The outer body of a four-finger soft robot hand covers its frame, air inlet and lamps. The frame carries the grip; this part takes knocks and tugs on hose and cable. Heights count from the flange.

- Collar: round a 67.6 mm step, above a rim at 4 mm.
- Fingers: four, at 0, 90, 180 and 270°, 16.8 mm across at the root, leaning out by 5° through radius 53, height 70 mm. They pull out forwards.
- Frame arms: at 35 to 51 mm height, 16 mm wide, reaching radius 56.4 mm. They enter through the collar and must wait in place, loose, for the frame's core. Each has an M3 screw at radius 28 mm, 8.5 mm aside.
- Lamp board: rear face at 55.5 mm, M2.5 screws at radius 13 mm, at 45, 135 and 225°. Light shows beside each finger and on the flanks at 45 and 135°. Two guides, 4 mm square, lead it to the flanks at radius 24.2 mm; each is held by a tab at 35 to 39 mm height.
- Vent filter: 3 mm felt in the crown, with ears that seat at 63 mm height.
- Inlet at 225°, height 30 mm; M8 connector at 315°, height 21 mm.
- Drivers must reach a radial M4 at 21 mm height and each finger's M4 from behind.
- Smooth and wipeable; 200 a year.

Leaning mouths, a narrow collar and inner cradles would need many mould cores, too much for 200 a year. Powder printing in PA12 makes it in one piece without a seam, and polishing makes it wipeable. The general wall is 1.8 mm.

The arms need somewhere to wait, so each has a cradle with 0.25 mm of play and a rib to rest on. Bosses hold melted-in inserts for the arm and board screws.

Each mouth is 17.4 mm across, 0.3 mm clear of the finger all round, and flares at the lip. It runs inward to a point that lets the lamp shine out. Ledges 0.8 mm wide carry the lenses there and in the two flank recesses.

One opening of 19 x 11 mm in each shoulder serves both M4 screws, through two 8.2 mm ways for their 7 mm heads. It has a ledge and catches for a cover. Two eyes on the collar take cable ties, and a slit in the crown vents leaked air.

CAD program (CadQuery, mm):

```python
"""Palm shell."""

import math
import cadquery as cq

ARMS = (0, 90, 180, 270)
VALLEYS = (45, 135, 225, 315)
ROOT_R, ROOT_Z, SPLAY = 53, 70, 5  # where a finger leaves its socket, and how far it leans out
COLLAR_R, COLLAR_Z, WALL = 36, 4.4, 1.8
PALM_HOOPS = [
    (COLLAR_R, -7), (COLLAR_R, -2), (COLLAR_R, 3), (COLLAR_R, 8),
    [(37.5, 2.5, 13), (36, 7.5, 14.5), (34, 12.5, 15.5), (31.5, 18.5, 15), (27.5, 23.5, 14)],
    [(47, 2.5, 18), (42.5, 7, 20.5), (36, 11.5, 22), (32, 17.5, 21.5), (27.5, 23, 20.5)],
    [(57.5, 4, 25.5), (50, 8.5, 27.5), (40, 10, 29), (33.5, 15, 28.5), (28, 22, 27)],
    [(60, 4.5, 38.5), (54, 10.5, 39), (44, 10, 38), (34, 13.5, 35.5), (28, 21, 33)],
    [(62, 4, 56), (55.5, 11, 54), (46, 10.5, 49), (34.5, 12, 42), (28, 20, 38)],
    [(64.5, 4.5, 72.5), (57, 11, 68), (48, 10, 59.5), (34, 11.5, 48.5), (27, 19, 42.5)],
    [(64.5, 6.5, 83.5), (55.5, 12.5, 78), (47, 9, 67.5), (33.5, 11, 54), (27, 18, 46.5)],
    [(47.5, 5.5, 86.5), (47, 9, 80.5), (42.5, 7, 70.5), (31.5, 10, 57.5), (25.5, 17.5, 50)],
    [(34.5, 3.5, 79.5), (37, 5, 75.5), (35.5, 6, 68.5), (28.5, 10.5, 59), (24, 17, 53)],
    [(31, 2, 68), (31, 4.5, 66.5), (29.5, 7.5, 63), (26, 11, 58.5), (21.5, 16.5, 56.5)],
    [(23.5, 1.5, 62), (23.5, 5, 61.5), (23, 8, 60.5), (21.5, 11.5, 60), (18.5, 15, 60)],
    (19, 63.5), (11, 65.5), (4, 66), (1, 66), (0.5, 66),
]
LIP_LINE = [(21, 64.5), (27, 64.5), (33, 66), (42, 69.5), (52, 70.5), (62, 69.5), (70, 67)]  # (radius, z) on which the arms end
LIP_DEEP, LIP_ROUND = 3.5, 1.4
MOUTH_D, MOUTH_POINT_D, MOUTH_POINT = 17.4, 5.6, 16  # teardrop: round the finger, and its lit point further in
MOUTH_FLARE, MOUTH_FLARE_L = 0.5, 2  # the lip's inner edge is eased, and leads the finger in
SLIT_L, SLIT_W, CROWN_Z = 20, 3, 66
GLOW_AT, GLOW_R, GLOW_Z, GLOW_SIDE = VALLEYS[:2], 33.6, 21, 15  # three-cornered light recesses in two flanks
LENS_S = -6.5
LENS_LEDGE = 0.8
HATCH_R, HATCH_Z, HATCH_LEAN = 48.5, 20.5, 38
HATCH_L = 19
HATCH_W = 11
HATCH_DEEP = 3.4
HATCH_LEDGE = 1.3
LEG_W = 5
CATCH_DEEP = 11.5
DRIVER_WAY_D = 8.2
CRADLE_R, CRADLE_Z, CRADLE_H, CRADLE_PLAY, REST_W, REST_T = 36, 41, 6, 0.25, 6, 2
EYE_Z, EYE_W, EYE_H, EYE_BAR, TIE_W, TIE_T = 8, 8, 6, 2, 3, 1.6
LUG_FLAT = 30
LOCK_Z = 21
CARRIER_FLAT = 21.5
AIR_Z = 30
INLET_AT = VALLEYS[2]
PLUG_AT = VALLEYS[3]
ARM_Z = 35
ARM_T = 16
ARM_IN = 13
ARM_W = 16
ARM_END_R = 49.9
ARM_END_D = 13
EAR = (28, -8.5)
BOSS_D = 8
FINGER_GRIP = 2.5
MUSCLE_START = -14.5
HEX_L = 7
PIN_L = 10.5
SEAT_S = MUSCLE_START - HEX_L
SCREW_S = SEAT_S - PIN_L - FINGER_GRIP
SUPPLY_D = 6
INLET_STEM = 17.5
INLET_HOLE_D = 11
ELBOW_AXIS = 7
HOSE_R = CARRIER_FLAT + INLET_STEM + ELBOW_AXIS
BOARD_Z = 55.5
BOARD_T = 1.2
BOARD_SCREW_R, BOARD_SCREWS_AT, BOARD_BOSS_D = 13, VALLEYS[:3], 7
GUIDE_W = 4
GUIDE_R = 24.2
GUIDE_TAB_Z, GUIDE_TAB_H, GUIDE_TAB_L, GUIDE_PLAY = 39, 4, 4, 0.2
FILTER_Z = 63
FILTER_EAR = 2.5
M8_R = 35
M8_Z = 21
M8_PANEL = 2.5
M8_THREAD = 8
M8_NUT_AF = 10
FINGER = cq.Location(cq.Vector(ROOT_R, 0, ROOT_Z), cq.Vector(0, 1, 0), SPLAY)
HATCH = cq.Location(cq.Vector(HATCH_R, 0, HATCH_Z), cq.Vector(0, 1, 0), -HATCH_LEAN)  # its z points into the shell


def at(x, y, z):
    return cq.Location(cq.Vector(x, y, z))


def turned(angle):
    return cq.Location(cq.Vector(0, 0, 0), cq.Vector(0, 0, 1), angle)


def radial(angle, r, z):
    """A place at radius r whose z points away from the hand's axis."""
    return turned(angle) * cq.Location(cq.Vector(r, 0, z), cq.Vector(0, 1, 0), 90)


def placed(tool, places):
    """Copies of a body, one at each place."""
    return cq.Workplane().newObject([tool.val().moved(place) for place in places])


def rod(d, length):
    return cq.Workplane().circle(d / 2).extrude(length)


def polar(r, angle):
    return r * math.cos(math.radians(angle)), r * math.sin(math.radians(angle))


def eased(corners):
    """Points on the cubic B-spline that these corners control, two a span."""
    spans = zip(corners, corners[1:], corners[2:], corners[3:])
    return [p for a, b, c, d in spans for p in ((a + b * 4 + c) * (1 / 6), (a + b * 23 + c * 23 + d) * (1 / 48))]


def hoop(row):
    """One row, mirrored about its arm and repeated round the four arms."""
    if isinstance(row, tuple):
        row = [(*polar(row[0], 4.5 + 9 * k), row[1]) for k in range(5)]
    arm = [(x, -y, z) for x, y, z in reversed(row)] + row
    corners = [cq.Vector(*(turned(angle - 90) * at(*p)).toTuple()[0]) for angle in ARMS for p in arm]
    return eased(corners + corners[:3])


def palm_body(inset=0.0):
    """The palm as one smooth loft, or the body that lies inset below its skin."""
    grid = list(zip(*(eased(line) for line in zip(*map(hoop, PALM_HOOPS)))))
    sections = []
    for before, ring, after in zip(grid[:1] + grid, grid, grid[1:] + grid[-1:]):
        count = len(ring)
        normals = [(ring[(k + 1) % count] - ring[k - 1]).cross(after[k] - before[k]).normalized() for k in range(count)]
        points = [p - n * inset for p, n in zip(ring, normals)]
        edge = cq.Edge.makeSpline(points, periodic=True, parameters=list(range(count + 1)))
        sections.append(cq.Wire.assembleEdges([edge]))
    return cq.Workplane(obj=cq.Solid.makeLoft(sections))


def beyond_lips(back=0.0):
    """All that lies in front of the arms' ends."""
    lip = [(r, z - back) for r, z in LIP_LINE]
    return (
        cq.Workplane("XZ")
        .moveTo(*lip[0])
        .spline(lip[1:], includeCurrent=True)
        .lineTo(lip[-1][0], 95)
        .lineTo(lip[0][0], 95)
        .close()
        .revolve(360, (0, 0, 0), (0, 1, 0))
        .rotate((0, 0, 0), (0, 0, 1), VALLEYS[0])
    )


def arm_outline():
    return (
        cq.Workplane()
        .moveTo(ARM_IN, -ARM_W / 2)
        .lineTo(EAR[0] + 1, -ARM_W / 2)
        .lineTo(EAR[0] + 10, -ARM_END_D / 2)
        .lineTo(ARM_END_R, -ARM_END_D / 2)
        .threePointArc((ARM_END_R + ARM_END_D / 2, 0), (ARM_END_R, ARM_END_D / 2))
        .lineTo(EAR[0] + 10, ARM_END_D / 2)
        .lineTo(EAR[0] + 1, ARM_W / 2)
        .lineTo(ARM_IN, ARM_W / 2)
        .close()
    )


def cradle():
    """Fills an arm of the shell round the frame arm's nose"""
    return (
        cq.Workplane()
        .box(30, 2 * ARM_W, CRADLE_H, centered=(False, True, False))
        .translate((CRADLE_R, 0, 0))
        .cut(arm_outline().offset2D(CRADLE_PLAY).extrude(CRADLE_H))
    )


def palm_room():
    """The hollow of the shell, less the bosses and pads that stand in it"""
    room = palm_body(WALL).cut(beyond_lips(LIP_DEEP))

    # bosses for the frame arms
    ears = [turned(a) * at(*EAR, ARM_Z + ARM_T) for a in ARMS]
    web = cq.Workplane().box(WALL + 1, 12, 20, centered=(True, False, False)).translate((0, -12, 0))
    room = room.cut(placed(rod(BOSS_D, 20), ears)).cut(placed(web, ears))
    room = room.cut(placed(cradle(), [turned(a) * at(0, 0, CRADLE_Z) for a in ARMS]))

    # a loose arm rests on this rib and its boss
    rest = cq.Workplane().box(REST_W, 2 * ARM_W, REST_T, centered=(False, True, False))
    room = room.cut(placed(rest, [turned(a) * at(CRADLE_R, 0, ARM_Z + ARM_T + CRADLE_PLAY) for a in ARMS]))

    # forks for the light guides
    tab = (
        cq.Workplane()
        .box(GUIDE_TAB_L, GUIDE_W + 2 * GUIDE_PLAY, GUIDE_TAB_H, centered=(False, True, False))
        .translate((0, 0, -GUIDE_TAB_H))
    )
    fork = cq.Workplane().box(10, GUIDE_W + 2 * WALL, 2 * GUIDE_TAB_H, centered=(False, True, True)).cut(tab)
    room = room.cut(placed(fork, [turned(a) * at(GUIDE_R + GUIDE_W / 2 + GUIDE_PLAY, 0, GUIDE_TAB_Z) for a in GLOW_AT]))

    room = room.cut(placed(rod(BOARD_BOSS_D, 12), [at(*polar(BOARD_SCREW_R, a), BOARD_Z + BOARD_T) for a in BOARD_SCREWS_AT]))

    # seat of the vent filter
    room = room.cut(
        cq.Workplane(origin=(0, 0, FILTER_Z))
        .box(SLIT_L + 2 * FILTER_EAR + 2, SLIT_W + 4, 6, centered=(True, True, False))
    )

    # seats of the lenses
    seat = cq.Workplane().box(16, 24, 10, centered=(True, True, False))
    room = room.cut(placed(seat, [turned(a) * FINGER * at(-MOUTH_POINT + 2, 0, LENS_S - WALL) for a in ARMS]))
    room = room.cut(placed(rod(GLOW_SIDE * 1.2, 6), [radial(a, GLOW_R - 1.2, GLOW_Z) for a in GLOW_AT]))

    # flat for the connector's nut
    room = room.cut(placed(rod(M8_NUT_AF * 1.4, 8), [radial(PLUG_AT, M8_R - M8_PANEL, M8_Z)]))

    # frames of the openings
    frame = cq.Workplane().slot2D(HATCH_L + 3, HATCH_W + 3).extrude(-10)
    room = room.cut(placed(frame, [turned(a) * HATCH * at(0, 0, HATCH_DEEP + WALL) for a in ARMS]))

    # catches for the covers
    catch = cq.Workplane().box(LEG_W + 2, HATCH_W + 1.5, CATCH_DEEP, centered=(True, True, False))
    return room.cut(placed(catch, [turned(a) * HATCH for a in ARMS]))


def teardrop(depth, ledge=0.0):
    """The mouth round a finger, with its lit point; a ledge narrows the point."""
    mouth, point = MOUTH_D / 2 - ledge, MOUTH_POINT_D / 2 - ledge
    angle = 90 + math.degrees(math.asin((MOUTH_D - MOUTH_POINT_D) / 2 / MOUTH_POINT))
    (x0, y0), (x1, y1) = polar(mouth, angle), polar(point, angle)
    return (
        cq.Workplane()
        .moveTo(x1 - MOUTH_POINT, -y1)
        .lineTo(x0, -y0)
        .threePointArc((mouth, 0), (x0, y0))
        .lineTo(x1 - MOUTH_POINT, y1)
        .threePointArc((-MOUTH_POINT - point, 0), (x1 - MOUTH_POINT, -y1))
        .close()
        .extrude(depth)
    )


def glow_triangle(depth, inset=0.0):
    return (
        cq.Workplane()
        .polygon(3, 2 * (GLOW_SIDE / math.sqrt(3) - 2 * inset))
        .extrude(depth)
        .edges("|Z")
        .fillet(1.2 - inset)
    )


def tie_eye():
    """A saddle that reaches from the collar to the hose, with a tunnel for a cable tie"""
    top = HOSE_R - SUPPLY_D / 2
    length = top - COLLAR_R + WALL / 2
    tunnel = cq.Workplane().box(TIE_T, EYE_W, TIE_W).translate((top - EYE_BAR - TIE_T / 2, 0, EYE_Z))
    return (
        cq.Workplane()
        .box(length, EYE_W, EYE_H)
        .translate((top - length / 2, 0, EYE_Z))
        .edges("|Z and >X")
        .fillet(1.5)
        .cut(tunnel)
    )


shell = (
    palm_body()
    .cut(beyond_lips())
    .faces()
    .filter(lambda f: f.Center().z > CROWN_Z + 1)
    .edges()
    .fillet(LIP_ROUND)
    .cut(palm_room())
    .cut(cq.Workplane(origin=(0, 0, COLLAR_Z)).circle(COLLAR_R + 5).extrude(-20))
)

# Mouths and light recesses, each with a ledge for its lens
mouths = [turned(a) * FINGER * at(0, 0, LENS_S) for a in ARMS]
glows = [radial(a, GLOW_R, GLOW_Z) for a in GLOW_AT]
for seats, shape in ((mouths, teardrop), (glows, glow_triangle)):
    shell = shell.cut(placed(shape(10), seats)).cut(placed(shape(-2.5, LENS_LEDGE), seats))

# each mouth goes on past the inner end of the finger's skin
shell = shell.cut(placed(rod(MOUTH_D, -(LENS_S - MUSCLE_START + 0.5)), mouths))
flare = cq.Workplane(
    obj=cq.Solid.makeCone(
        MOUTH_D / 2 - MOUTH_FLARE, MOUTH_D / 2 + MOUTH_FLARE, 2 * MOUTH_FLARE_L, cq.Vector(0, 0, -2 * MOUTH_FLARE_L)
    )
)
shell = shell.cut(placed(flare, [turned(a) * FINGER * at(0, 0, 1) for a in ARMS]))

# vent
shell = shell.cut(cq.Workplane(origin=(0, 0, CROWN_Z)).slot2D(SLIT_L, SLIT_W).extrude(4, both=True))
shell = shell.union(placed(tie_eye(), [turned(a) for a in (INLET_AT, PLUG_AT)]))

# Shoulder openings, each with a ledge for its cover and two ways for the driver
hatches = [turned(a) * HATCH * at(0, 0, HATCH_DEEP) for a in ARMS]
opening = cq.Workplane().slot2D(HATCH_L, HATCH_W).extrude(-8)
way_in = (
    cq.Workplane()
    .slot2D(HATCH_L - 2 * HATCH_LEDGE, HATCH_W - 2 * HATCH_LEDGE)
    .extrude(CATCH_DEEP - HATCH_DEEP + 0.5)
)
shell = (
    shell.cut(placed(opening, hatches))
    .cut(placed(way_in, hatches))
    .cut(placed(rod(DRIVER_WAY_D, 18), [radial(a, LUG_FLAT, LOCK_Z) for a in ARMS]))
    .cut(placed(rod(DRIVER_WAY_D, -12), [turned(a) * FINGER * at(0, 0, SCREW_S) for a in ARMS]))
)

# Holes for heat-set inserts, air inlet and connector
inlet = cq.Workplane().circle(INLET_HOLE_D / 2).extrude(6, both=True)
thread = cq.Workplane().circle(M8_THREAD / 2 + 0.15).extrude(6, both=True)
plug = [radial(PLUG_AT, M8_R, M8_Z)]
shell = (
    shell.cut(placed(rod(4, 6.5), [turned(a) * at(*EAR, ARM_Z + ARM_T) for a in ARMS]))
    .cut(placed(rod(3.5, 5.2), [at(*polar(BOARD_SCREW_R, a), BOARD_Z + BOARD_T) for a in BOARD_SCREWS_AT]))
    .cut(placed(inlet, [radial(INLET_AT, COLLAR_R, AIR_Z)]))
    .cut(placed(thread, plug))
    .cut(placed(rod(M8_NUT_AF * 1.2, 5), plug))
)

result = shell
```
